Staff work this robot from its back, and one part must hold all their controls. Heights are from the axis of a 40 mm square shoulder bar, depths from its rear face. Four M5 screws come through the bar at 88 mm either side and 9 above and below. The dress's flat back has its outer face at 76 mm depth and is 3 thick; it fastens to this part with M4 screws 40 either side, at 4 above and 88 below.

Controls: emergency stop (22 mm thread) 119 below in the middle; key switch (19) and charging socket (16) beside it at 46; brake release (16) 12 above. Their collars are 14 to 16 high. A touch panel, 122 by 74 and 18 deep, is centred 42 below, with M3 screws at 104 by 56 and its plug 30 to the right of the middle, seen from behind. The column's rear face is in line with the bar's. The plates that hold the bar to the column end 133 below; the skirt's rim is at 141. People will slap the stop button. 200 a year.

The stop button decides the structure. It sits 119 mm below the only mounting, so a slap would lever the panel round its flanges. I bend a strut from the lower edge that runs forward to within 1 mm of the column and takes the blow there. It passes 143 mm below the axis, under the plates on the column and just inside the skirt's rim, and tapers from 72 to 40 mm.

The rest is a hat section in 2 mm S235 steel, laser-cut, bent and zinc plated. Its face is 144 mm wide and lies 61 mm behind the bar, so the touch panel stands 3 mm proud of the dress and the controls' collars stand in its holes.

Control holes are 0.3 mm over their threads. Four 7.1 mm holes take pressed M4 standoffs, 14 mm long, that reach the inside of the dress. A 20 mm hole lets the touch panel's plug through.

The model, in CadQuery:

```python
"""Control panel.

Heights (z) are from the floor, with the shoulder bar's axis at 1116. y runs to the rear from that axis,
so the bar's rear face is at 20; x runs to the left, seen from behind.
"""

import cadquery as cq

SHEET = 2
COLUMN = 40
SHOULDER_Z = 1116
SHOULDER_SCREWS = [(x, SHOULDER_Z + z) for x in (-88, 88) for z in (-9, 9)]
PANEL_Y, PANEL_WIDTH, PANEL_Z, PANEL_TOP, PANEL_SCREWS = 81, 144, 982, 1142, [(x, z) for x in (-40, 40) for z in (1028, 1120)]
STRUT_Z, STRUT_WIDTH = 973, 72  # the panel's strut passes under the plates that hold the bar to the column, and inside the skirt's top
TOUCH_Z = 1074
TOUCH_SCREWS = (104, 56)
CONTROLS_Z, RELEASE_Z = 997, 1128  # the brake release lies between the shoulders, under the thumb of a hand that pushes there
CONTROLS = {"stop": (0, CONTROLS_Z, 22, 42), "key": (46, CONTROLS_Z, 19, 26), "charger": (-46, CONTROLS_Z, 16, 26), "release": (0, RELEASE_Z, 16, 20)}  # x, z, thread, hole in the dress
CLEAR = {3: 3.4, 4: 4.5, 5: 5.5, 6: 6.6, 8: 9}  # ISO 273, medium
INSIDE, OUTSIDE = SHEET, 2 * SHEET  # radii of a bend


def shoulder_hat(face, width):
    """A bracket whose face lies at this y, and whose two flanges lie on the shoulder bar."""
    end, leg, flange = SHOULDER_SCREWS[-1][0] + 11, width / 2, COLUMN / 2
    half = [
        (leg, face),
        (leg, flange + SHEET),
        (end, flange + SHEET),
        (end, flange),
        (leg - SHEET, flange),
        (leg - SHEET, face - SHEET),
    ]
    outside, inside = (half[0], half[4]), (half[1], half[5])

    def corner(edge):
        return round(abs(edge.Center().x), 3), round(edge.Center().y, 3)

    return (
        cq.Workplane("XY", origin=(0, 0, PANEL_Z))
        .polyline(half + [(-x, y) for x, y in half[::-1]])
        .close()
        .extrude(PANEL_TOP - PANEL_Z)
        .edges("|Z")
        .filter(lambda e: corner(e) in outside)
        .fillet(OUTSIDE)
        .edges("|Z")
        .filter(lambda e: corner(e) in inside)
        .fillet(INSIDE)
    )


def panel_strut():
    """Bent from the panel's lower edge; it takes a blow on the stop button to the column."""
    end, half = COLUMN / 2 + 1, STRUT_WIDTH / 2
    bottom, top = STRUT_Z - SHEET / 2, STRUT_Z + SHEET / 2
    inner = PANEL_Y - SHEET
    side = [(COLUMN / 2, end), (half, PANEL_Y - 14), (half, PANEL_Y)]
    outline = (
        cq.Workplane("XY", origin=(0, 0, PANEL_Z))
        .polyline(side + [(-x, y) for x, y in side[::-1]])
        .close()
        .extrude(20, both=True)
    )
    return (
        cq.Workplane("YZ")
        .polyline([(PANEL_Y, PANEL_Z + 1), (PANEL_Y, bottom), (end, bottom), (end, top), (inner, top), (inner, PANEL_Z + 1)])
        .close()
        .extrude(half, both=True)
        .edges("|X")
        .edges(cq.selectors.NearestToPointSelector((0, PANEL_Y, bottom)))
        .fillet(OUTSIDE)
        .edges("|X")
        .edges(cq.selectors.NearestToPointSelector((0, inner, top)))
        .fillet(INSIDE)
        .intersect(outline)
    )


high = SHOULDER_Z + 19
profile = (
    cq.Workplane("YZ")
    .polyline([(PANEL_Y, PANEL_Z), (PANEL_Y, PANEL_TOP), (PANEL_Y - 16, PANEL_TOP), (30, high), (0, high), (0, SHOULDER_Z - 19), (30, SHOULDER_Z - 19), (PANEL_Y - 16, PANEL_Z)])
    .close()
    .extrude(120, both=True)
)
panel = shoulder_hat(PANEL_Y, PANEL_WIDTH).intersect(profile).union(panel_strut())

front = cq.Workplane("XZ")  # holes run from here to the rear
panel = panel.copyWorkplane(front).pushPoints(SHOULDER_SCREWS).hole(CLEAR[5])
panel = panel.copyWorkplane(front).pushPoints(PANEL_SCREWS).hole(7.1)  # M4 clinch standoffs
panel = panel.copyWorkplane(cq.Workplane("XZ", origin=(0, 0, TOUCH_Z))).rarray(*TOUCH_SCREWS, 2, 2).hole(CLEAR[3])
panel = panel.copyWorkplane(front).pushPoints([(-30, TOUCH_Z)]).hole(20)  # the touch panel's plug
for x, z, thread, _ in CONTROLS.values():
    panel = panel.copyWorkplane(front).pushPoints([(x, z)]).hole(thread + 0.3)  # the stop button's is 22.3, to IEC 60947-5-1

result = panel
```
